- Job: ties four guide blocks together as the back of a vertical slide with a welding head.
- Datum: the plane of the blocks' faces; x = 0 midway between the rails; z = 0 at the underside of a horizontal bracket, 25 mm thick, that joins from the front.
- Blocks: 48 mm wide and 84 mm long, centred at x = ±50, z = −45 and 70. Each has four M6 threads 8 mm deep on a 35 mm square.
- The bracket carries 45 kg, centred 380 mm in front, and a ball screw 44.5 mm in front that pushes with 10 kN at most. If the head jams, that push is met 380 mm in front.
- Room: 160 mm between the side walls; the ball nut starts 20.5 mm in front of the blocks.
- Sensors with 4 mm range end at x = −76 and must see the left edge.
- Quantity: 120 a year.

Four blocks run freely only if their faces share a plane, so this plate gets a milled back. The milling comes after the bracket is welded on, because the seam bends the plate.

The outline covers the blocks' mounting faces: 148 mm wide and 195 mm high. Only the blocks' ends, which lie 1 mm lower, stand out by 2 mm above and below. Its left edge at x = −74 passes the sensors at 2 mm, half their range.

Thickness is 18 mm. The ball nut allows 20.5, and an M6 × 25 screw then reaches 7 mm into the 8 mm threads. The worst moment comes when the head jams: 10 kN × (380 − 44.5) mm = 3.4 kN m, or 29 kN on each pair of blocks, 115 mm apart. Each pair's middle lies 45 mm from the bracket, so the plate bends by 29 kN × 45 mm: about 165 MPa, still below the yield of S235.

It is laser-cut from S235, which welds easily. The sixteen 6.6 mm holes are drilled last.

The part in CadQuery (millimetres):

```python
"""Slide plate. Its milled back lies on the four guide blocks; origin at the height of the bracket's underside, front toward -y."""

import cadquery as cq

CLEAR = {4: 4.5, 5: 5.5, 6: 6.6, 8: 9, 10: 11, 12: 13.5, 16: 17.5, 20: 22}  # ISO 273 clearance holes
WAY25 = (23, 22, 48, 84, 40, 5.5, 35)
WAY25_X, LIFT_BLOCK_ZS = 50, (2405, 2520)
SLIDE_PLATE_ZS = (LIFT_BLOCK_ZS[0] - 40, LIFT_BLOCK_ZS[1] + 40)
SLIDE_ZS = (1190, 2450)
SLIDE_PLATE_T = 18


def pair(v):
    return (-v, v)


def lift_block_bolts():
    return [(x + u, z + v) for x in pair(WAY25_X) for z in LIFT_BLOCK_ZS for u in pair(WAY25[6] / 2) for v in pair(WAY25[6] / 2)]


def slide_plate_blank():
    return cq.Workplane("XY", origin=(0, -SLIDE_PLATE_T, SLIDE_PLATE_ZS[0] - SLIDE_ZS[1])).box(
        2 * WAY25_X + WAY25[2],
        SLIDE_PLATE_T,
        SLIDE_PLATE_ZS[1] - SLIDE_PLATE_ZS[0],
        centered=(True, False, False),
    )


bolt_holes = (
    cq.Workplane("XZ")
    .pushPoints([(x, z - SLIDE_ZS[1]) for x, z in lift_block_bolts()])
    .circle(CLEAR[6] / 2)
    .extrude(SLIDE_PLATE_T)
)

result = slide_plate_blank().cut(bolt_holes)
```
